- Front half of a toy robot's trunk and head. It must survive 850 mm drops. 200,000 a year.
- Datum: x from the centre plane, z from the floor, f forward of the seam.
- Rear shell: sockets for 5.5 mm posts, with 2.6 × 8 screws from behind, at x/z/f 0/61/9, ±35/126/8, ±9.5/209.5/4.
- Arms: 12 mm journals on the seam, z 143, carried at x ±23.6, with 14.6 mm collars outside that, through the side wall; stop faces 8 mm above and below.
- Legs: pass the seam at x 12.4–42, below z 79.6, to f 5.
- Ear pods: 30.4 mm round, flange 32.6 × 1.2, at x ±24.3, z 185.9, tilted 5°.
- Visor: 52 × 33, back at f 17.9, screws at z 179 and 194; lamps behind it.
- Chest lens: 23 mm round, z 122.5, back at f 32.3.
- Belly lens: 31 × 16.4, back at f 22.5.
- Pegs, 2 mm: flank panels ±11.8/97.5, ±19/101.3; belly lens ±7/74; chest lens 7.5 from its centre at 30°, 150°, 270°.
- Gearbox: reaches f 27.6 at z 107.6.

A drop bends a toy at its neck, so head, neck, chest and pelvis are one piece without a joint. ABS is tough and glossy, and injection moulding gives skin, posts and pockets in one shot. The wall is 1.8 mm, and everything draws straight forward from the seam.

Visor and lenses lie in flat-bottomed pockets with a 1.4 mm floor, so each coloured insert has a firm bed. Windows in the visor's floor let the lamps shine through.

Five posts take the rear shell's screws in 2.1 mm pilots, 10.5 mm deep, which leaves room past the end of an 8 mm screw. The seam itself stands back 0.05 mm, so the posts close first and the screws clamp solid plastic.

A 1.5 mm cradle holds half of each shoulder journal. Webs 2.2 mm thick above and below tie it to the side wall, and they are also the arm's stops.

The part in build123d (millimetres):

```python
"""Front shell. x runs to the robot's left, y to its back and z up from the floor, so the brief's f is -y."""

import math
from bisect import bisect
from collections import namedtuple
from functools import cache
from itertools import accumulate
from build123d import *

LEFT = 1
RIGHT = -1
FRONT = -1
SIDES = (LEFT, RIGHT)
WALL = 1.8
DRAFT = 1  # degrees, on bosses, ribs and pockets
LEAN = 1.5  # degrees, of the skins beside their seams
SEAM = 0.05  # each half stands back so far, and its bosses close first
GAP = 0.1  # round inserts
Screw = namedtuple("Screw", "d length head pilot boss")
BIG = Screw(2.6, 8, 4.9, 2.1, 5.5)
PILOT_DEPTH = 10.5
PEG_HOLE = 2.15
PEG_BOSS = 4.6
TRUNK = ((50.3, 3, 2.6, 2.4, 2, 2), (51.3, 9, 8, 7, 2, 2.1), (54.3, 16.8, 15, 13.5, 2.05, 2.2),
         (60, 24.2, 21.5, 19.5, 2.1, 2.5), (68, 29.2, 25.8, 23.8, 2.15, 2.8), (78, 31.3, 28, 25.5, 2.2, 3),
         (90, 31, 28.6, 25.5, 2.25, 3), (97, 31, 29.5, 25.5, 2.25, 3), (102, 31.8, 30.6, 26, 2.25, 3),
         (106, 35, 31.8, 26.5, 2.2, 3), (112, 40.5, 33.3, 27, 2.15, 2.9), (118, 43.4, 34.3, 27.5, 2.15, 2.8),
         (123, 44, 34.6, 27.8, 2.25, 2.8), (130, 41.5, 34.4, 28, 2.5, 2.9), (140, 37, 32.6, 27.8, 3, 3),
         (148, 33.5, 29, 26.5, 3.2, 3.1), (154, 30, 23.5, 23.5, 3.1, 3.1), (157, 25, 18.5, 19.5, 3, 3), (158.5, 14, 11, 11, 2.8, 2.8))
HEAD = ((160, 11, 9, 10, 2.6, 2.6), (161.5, 19, 15.5, 16.5, 2.6, 2.6), (165.5, 25.8, 21, 21, 2.8, 2.6),
        (172, 30, 24.3, 24.5, 3, 2.6), (182, 31.2, 25.8, 26.8, 3.1, 2.6), (192, 30.2, 25.8, 26.8, 3, 2.5),
        (201, 27.7, 24.2, 24.5, 2.8, 2.4), (209, 23.2, 19.8, 20, 2.4, 2.3), (215, 15.8, 13.5, 13.5, 2.2, 2.2),
        (218, 8.5, 7.3, 7.3, 2.1, 2.1), (219, 2.5, 2.2, 2.2, 2, 2))
NECK = ((150, 17.7, 18.7, 20.3, 3, 3), (167, 17, 17.3, 19, 3, 3))
BELT = ((86.6, 29.6, 26.9, 23.9, 2.25, 3), (87.5, 33.4, 30.4, 27.3, 2.3, 3), (92.8, 33.6, 30.7, 27.5, 2.3, 3), (93.7, 28.6, 26.4, 23.4, 2.25, 3))
BAND = ((79.8, 29.8, 25.4, 24, 2.25, 3), (80.7, 32.9, 27.2, 26.7, 2.3, 3), (88.5, 32.7, 27.4, 26.6, 2.3, 3))
SHELL_SCREWS = ((0, 61, -9), (35, 126, -8), (-35, 126, -8), (9.5, 209.5, -4), (-9.5, 209.5, -4))  # x, z, and y where the bosses meet
PAD = ((19.5, 162, 0), (19.5, 131, 13), (37, 122.8, 10), (50, 122.8, 0), (50, 162, 0))  # raised beside the chest
CREST = ((9, 225, 0), (7.5, 213.5, 1.5))
DIMPLE = ((3, 63, 1), (2.6, 56.5, 1))
LEG_SLOT = ((12.4, 46, 0), (42, 46, 0), (42, 79.6, 0), (12.4, 79.6, 0))  # its ends stop a leg that a hand forces past its swing
PAD_H, RELIEF_H, BROW_W = 0.9, 0.8, 2.2
STRIPES = ((14.5, 204.5), (19.8, 206.5))  # ribs over the crown: x, and the z where each ends
STRIPE_W, STRIPE_H, DIMPLE_H = 1.7, 0.6, 0.6
FLANK = ((7.9, 94, 0), (8, 101, 7), (28, 109, 30), (37, 117.5, 12), (40, 122, 0), (50, 122, 0), (50, 94, 0))
FLANK_SUNK, FLANK_T, FLANK_BED = 0.2, 1.2, 1.4
FLANK_PEGS = ((11.8, 97.5, -23), (19, 101.3, -19.9))  # x, z, and y under the stake's head
CHEST_Y, CHEST_Z = -35.8, 122.5
CHEST_D = 23
CHEST_RING = 31.4
CHEST_FLOOR, CHEST_PEG_R = -32.3, 7.5
BELLY = ((13.5, 82.8, 1.6), (15.8, 79.8, 1.6), (7.9, 66.4, 1.6))
BELLY_FLOOR, BELLY_PEG = -22.5, (7, 74)
POCKET_WALL = 1.4
VISOR = ((0, 201.6, 55), (20.5, 197.8, 12), (27.2, 181, 16), (21.5, 167.6, 10))
VISOR_FLOOR, VISOR_SCREWS = -17.9, (179, 194)
SMILE_Z = 171.5
EYE_WINDOW = ((5.5, 183, 2), (12, 193.5, 3), (19, 191, 3), (21, 182, 2), (11, 173, 2), (5.5, 176, 1.5))
EAR_AT, EAR_TILT = (24.3, 185.9), 5  # the back of the flange, deep enough for its groove to leave a sound wall behind the ear
EAR_R = 15.2
EAR_FLANGE, EAR_FLANGE_T, EAR_STOP_D = 16.3, 1.2, 3
STRUT_Y = (3, -5)
SHOULDER_Z = 143
JOURNAL_D = 12
JOURNAL_PLAY = 0.3
JOURNAL_COLLAR = 14.6
FLANGE_X, CRADLE_X, CRADLE_T = 20.9, 23.6, 1.5
CRADLE_ROOM, CRADLE_WEB = 8, 2.2  # a web over and one under the journal tie the cradle to the shell's side


def tan(degrees):
    return math.tan(math.radians(degrees))


def polar(radius, degrees):
    return radius * math.cos(math.radians(degrees)), radius * math.sin(math.radians(degrees))


def along(points, run, s):
    k = min(max(bisect(run, s) - 1, 0), len(points) - 2)
    t = (s - run[k]) / (run[k + 1] - run[k])
    return tuple(a + (b - a) * t for a, b in zip(points[k], points[k + 1]))


def oval(half, front, back, n_front, n_back, block=None):
    """A closed section, widest on y = 0. Fullness 2 is an ellipse, 3 is squarish; both halves lean in from the seam.

    block draws out its end toward +x: by how much, and with what fullness.
    """
    edges = []
    for depth, power in ((back, n_back), (-front, n_front)):
        slant = min(tan(LEAN) * abs(depth), 0.6 * half)
        fine = []
        for k in range(201):
            (c, s), (more, n) = polar(1, 180 * k / 200), block if block and k < 100 else (0, power)
            rise = s ** (2 / n) if 0 < k < 200 else 0
            fine.append(((half + more - slant * rise) * math.copysign(abs(c) ** (2 / n), c), depth * rise))
        run = [0, *accumulate(math.dist(a, b) for a, b in zip(fine, fine[1:]))]
        points = [Vector(*along(fine, run, run[-1] * k / 12)) for k in range(13)]
        ways = [Vector(-slant, way * depth).normalized() * (run[-1] / 12) for way in (1, -1)]
        edges.append(Edge.make_spline(points, ways, parameters=list(range(13)), scale=False))
    return Wire(edges)


def steps_of(rows):
    return [math.hypot(b[0] - a[0], max(abs(v - u) for u, v in zip(a[1:4], b[1:4]))) for a, b in zip(rows, rows[1:])]


def faired(rows, count=400):
    """Rows at even steps, on curves that pass through the given ones and never overshoot them."""
    steps = steps_of(rows)
    rates = [[(v - u) / h for u, v in zip(a, b)] for a, b, h in zip(rows, rows[1:], steps)]
    slopes = [rates[0], *([2 * p * q / (p + q) if p * q > 0 else 0 for p, q in zip(a, b)] for a, b in zip(rates, rates[1:])), rates[-1]]
    run, out = [0, *accumulate(steps)], []
    for s in (run[-1] * i / count for i in range(count + 1)):
        k = min(bisect(run, s) - 1, len(steps) - 1)
        t, h = (s - run[k]) / steps[k], steps[k]
        out.append(tuple((1 + 2 * t) * (1 - t) ** 2 * a + t * (1 - t) ** 2 * h * p + t * t * (3 - 2 * t) * b + t * t * (t - 1) * h * q
                         for a, b, p, q in zip(rows[k], rows[k + 1], slopes[k], slopes[k + 1])))
    return out


def offset_rows(rows, wall, count, shut_below=True):
    """Even rows of the surface that lies wall inside the given one (outside, if wall is negative)."""
    fine = faired(rows)
    heights, pick, inner = [r[0] for r in fine], min if wall > 0 else max, []
    low, high = heights[0] + wall * shut_below, heights[-1] - wall
    for row in fine:
        z = low + (high - low) * (row[0] - heights[0]) / (heights[-1] - heights[0])
        near = fine[bisect(heights, z - abs(wall) - 1e-6):bisect(heights, z + abs(wall) + 1e-6)]
        ball = [math.copysign(math.sqrt(max(wall ** 2 - (r[0] - z) ** 2, 0)), wall) for r in near]
        inner.append((z, *(pick(r[i] - b for r, b in zip(near, ball)) for i in (1, 2, 3)),
                      *along(fine, heights, min(max(z, heights[0]), heights[-1]))[4:]))
    run = [0, *accumulate(steps_of(inner))]
    return [along(inner, run, run[-1] * k / (count - 1)) for k in range(count)]


@cache
def trunk(wall=0):
    return Solid.make_loft([Pos(Z=r[0]) * oval(*r[1:]) for r in offset_rows(TRUNK, wall, 40)])


@cache
def head(wall=0):
    return Solid.make_loft([Pos(Z=r[0]) * oval(*r[1:]) for r in offset_rows(HEAD, wall, 22)])


def hoop(rows, wall=0):
    """Straight from row to row: neck, belt and band."""
    return Solid.make_loft([Pos(Z=z) * oval(half - wall, front - wall, back - wall, *full) for z, half, front, back, *full in rows], ruled=True)


def whole(half):
    return (*half, *((-x, z, r) for x, z, r in half[::-1] if x))


def sided(points, side):
    return tuple((side * x, z, r) for x, z, r in points)


def oblong(x0, x1, z0, z1, radius=0):
    return ((x0, z0, radius), (x1, z0, radius), (x1, z1, radius), (x0, z1, radius))


def outline(points, grow=0):
    """A polygon with round corners (x, y, radius), grown outward."""
    corners = [Vector(*p[:2]) for p in points]
    hand = math.copysign(1, sum(a.cross(b).Z for a, b in zip(corners, corners[1:] + corners[:1])))
    edges, ends = [], []
    for k, corner in enumerate(corners):
        u, v = (corners[k - 1] - corner).normalized(), (corners[(k + 1) % len(corners)] - corner).normalized()
        half, inward, convex = math.acos(u.dot(v)) / 2, (u + v).normalized(), math.copysign(1, v.cross(u).Z * hand)
        radius = max(points[k][2] + convex * grow, 0.2) if len(points[k]) > 2 and points[k][2] else 0
        corner -= inward * (convex * grow / math.sin(half))
        ends.append((corner + u * (radius / math.tan(half)), corner + v * (radius / math.tan(half))))
        if radius:
            edges.append(Edge.make_three_point_arc(ends[-1][0], corner + inward * (radius / math.sin(half) - radius), ends[-1][1]))
    return Wire(edges + [Edge.make_line(a[1], b[0]) for a, b in zip(ends, ends[1:] + ends[:1])])


def at_y(y):
    """The sketch plane, seen from the front, at that y; it extrudes toward the front."""
    return Plane.XZ.offset(-y)


def prism(points, y0, y1, draft=DRAFT, grow=0):
    """An outline from y0 to y1, narrowing by the draft (widening, if it is negative)."""
    return Solid.make_loft([at_y(y0) * outline(points, grow), at_y(y1) * outline(points, grow - abs(y1 - y0) * tan(draft))], ruled=True)


def spun(profile, origin=(0, 0, 0), way=(0, 1, 0)):
    """A profile (radius, height, corner radius) revolved about the line from origin along way; its seam lies askew to the parting."""
    solid = Solid.revolve(Plane.XZ * Face(outline(profile)), 360, Axis.Z)
    return solid.moved(Plane(origin, z_dir=way).location * Rot(Z=37))


def rod(x, z, y0, y1, d, draft=0):
    """Round, d across at y0, widening by the draft toward y1."""
    length = abs(y1 - y0)
    return spun(((0, 0), (d / 2, 0), (d / 2 + length * tan(draft), length), (0, length)), (x, y0, z), (0, y1 - y0, 0))


def hole(x, z, y0, y1, d, lead=0.3, draft=0):
    """A hole from y0 to y1, with a lead-in at y0."""
    length = abs(y1 - y0)
    return spun(((0, -0.01), (d / 2 + lead + 0.01, -0.01), (d / 2, lead), (d / 2 - length * tan(draft), length), (0, length)), (x, y0, z),
                (0, y1 - y0, 0))


def beyond(side, y=None):
    """All that lies past the seam of the half on that side."""
    return prism(oblong(-150, 150, -150, 300), side * SEAM if y is None else y, -side * 150, 0)


def post(x, z, y, way, screw, length=36):
    return rod(x, z, y, y + way * length, screw.boss, DRAFT)


def pilot(x, z, y, way, screw, depth):
    return hole(x, z, y, y + way * depth, screw.pilot, draft=0.7)


CHEST_PEGS = [(x, CHEST_Z + z) for x, z in (polar(CHEST_PEG_R, a) for a in (30, 150, 270))]
FLANK_FLOOR = FLANK_SUNK + FLANK_T + GAP


def ear_plane(side):
    out, up = polar(1, EAR_TILT)
    return Plane((side * EAR_AT[0], 0, EAR_AT[1]), (0, 1, 0), (side * out, 0, up))


@cache
def figure(side):
    """Trunk and head as one solid, with the relief of the front or the back."""
    with BuildPart() as solid:
        add([trunk(), hoop(NECK), head()])
        add([trunk(-PAD_H) & prism(sided(PAD, s), -side, side * 40) for s in SIDES])
        add(head(-RELIEF_H) & prism(whole(CREST), -side, side * 30))
        add([head(-STRIPE_H) & prism(oblong(s * x - STRIPE_W / 2, s * x + STRIPE_W / 2, z, 226, 0.8), -side, side * 30, DRAFT / 2)
             for x, z in STRIPES for s in SIDES])
        if side == FRONT:
            add(head(-RELIEF_H) & prism(whole(VISOR), -10, -30, grow=BROW_W))
            ring = CHEST_RING / 2
            add(spun(((0, -8), (ring + 0.9, -8), (ring, -3.3), (ring - 1.7, 0, 1.5), (0, 0)), (0, CHEST_Y, CHEST_Z), (0, -1, 0)))
            add(prism(whole(DIMPLE), -8, -30, -DRAFT) - trunk(DIMPLE_H), mode=Mode.SUBTRACT)
            under_belt = [(x, z - 2 * (z == FLANK[0][1]), r) for x, z, r in FLANK]
            add(Compound([prism(sided(under_belt, s), 1, -40, -DRAFT, GAP) for s in SIDES]) - trunk(FLANK_FLOOR), mode=Mode.SUBTRACT)
        add(hoop(BAND))
        add(hoop(BELT))
    return solid.part


def seam_openings(side):
    """Leg slots, shoulder bearings and ear seats; half of each lies in either shell."""
    journal, collar, ear, flange = (JOURNAL_D + JOURNAL_PLAY) / 2, (JOURNAL_COLLAR + JOURNAL_PLAY) / 2, EAR_R + GAP, EAR_FLANGE + GAP
    step = CRADLE_X + CRADLE_T / 2 + 0.25
    return [shape for s in SIDES for shape in (
        prism(sided(LEG_SLOT, s), -side, STRUT_Y[side == FRONT] + side * 0.4, 2),
        spun(((0, FLANGE_X), (journal, FLANGE_X), (journal, step), (collar, step), (collar, 48), (0, 48)), (0, 0, SHOULDER_Z), (s, 0, 0)),
        spun(((0, -0.1), (flange, -0.1), (flange, EAR_FLANGE_T + 0.05), (ear, EAR_FLANGE_T + 0.2), (ear, 9), (0, 9)), ear_plane(s).origin,
             ear_plane(s).z_dir))]


@cache
def shell_room(side):
    """The room inside a shell and all past its seam, less the shoulders' cradles and the props behind the ear pods."""
    with BuildPart() as room:
        add([trunk(WALL), hoop(NECK, WALL), head(WALL)])
        if side == FRONT:
            add(Compound([prism(sided(FLANK, s), 1, -40, -DRAFT, FLANK_BED + 0.4) for s in SIDES]) - trunk(FLANK_FLOOR + FLANK_BED),
                mode=Mode.SUBTRACT)
        add(beyond(side))
        for s in SIDES:
            near, far, low, high = CRADLE_X - CRADLE_T / 2, CRADLE_X + CRADLE_T / 2, SHOULDER_Z - CRADLE_ROOM, SHOULDER_Z + CRADLE_ROOM
            cradle = ((near, low - CRADLE_WEB, 1.5), (42, low - CRADLE_WEB, 0), (42, low, 0), (far, low, 0), (far, high, 0), (42, high, 0),
                      (42, high + CRADLE_WEB, 0), (near, high + CRADLE_WEB, 1.5))
            stops = [ear_plane(s).from_local_coords((0, up, -EAR_STOP_D / 2 - GAP)) for up in (-EAR_R + 0.5, EAR_R - 0.5)]
            add([prism(sided(cradle, s), side * 2 * SEAM, side * 36, -DRAFT),
                 *(rod(p.X, p.Z, side * 0.5, side * 30, EAR_STOP_D, DRAFT) for p in stops)], mode=Mode.SUBTRACT)
    return room.part


def front_pockets(grow=0):
    """Flat-bottomed pockets of visor, belly lens and chest lens."""
    return [prism(whole(VISOR), VISOR_FLOOR + grow, -36, -DRAFT, GAP + grow), prism(whole(BELLY), BELLY_FLOOR + grow, -36, -DRAFT, GAP + grow),
            rod(0, CHEST_Z, CHEST_FLOOR + grow, -42, CHEST_D + 2 * (GAP + grow), DRAFT)]


def flank_peg_holes():
    return [rod(s * x, z, y + 0.01, -34, PEG_HOLE) for x, z, y in FLANK_PEGS for s in SIDES]


with BuildPart() as room:
    add(shell_room(FRONT))
    add(front_pockets(POCKET_WALL), mode=Mode.SUBTRACT)
    add([post(x, z, y, FRONT, BIG) for x, z, y in SHELL_SCREWS], mode=Mode.SUBTRACT)
    add([rod(s * x, z, y, -34, PEG_BOSS, DRAFT) for x, z, y in FLANK_PEGS for s in SIDES], mode=Mode.SUBTRACT)
with BuildPart() as shell:
    add(figure(FRONT))
    add(room.part, mode=Mode.SUBTRACT)
    add([*front_pockets(), *seam_openings(FRONT), *flank_peg_holes()], mode=Mode.SUBTRACT)
    add([pilot(x, z, y, FRONT, BIG, PILOT_DEPTH) for x, z, y in SHELL_SCREWS], mode=Mode.SUBTRACT)
    with BuildSketch(at_y(VISOR_FLOOR + 2)):  # the face lamps shine through the visor's floor
        add([Face(outline(sided(EYE_WINDOW, s))) for s in SIDES])
        with Locations([(0, z) for z in VISOR_SCREWS]):
            Circle(BIG.d / 2 + 0.15)
        with Locations((0, SMILE_Z + 1)):
            SlotOverall(9, 3.6)
    with BuildSketch(at_y(BELLY_FLOOR + 2)), Locations([(s * BELLY_PEG[0], BELLY_PEG[1]) for s in SIDES]):
        Circle(PEG_HOLE / 2)
    with BuildSketch(at_y(CHEST_FLOOR + 2)), Locations(CHEST_PEGS):
        Circle(PEG_HOLE / 2)
    extrude(amount=3, mode=Mode.SUBTRACT)

result = shell.part
```
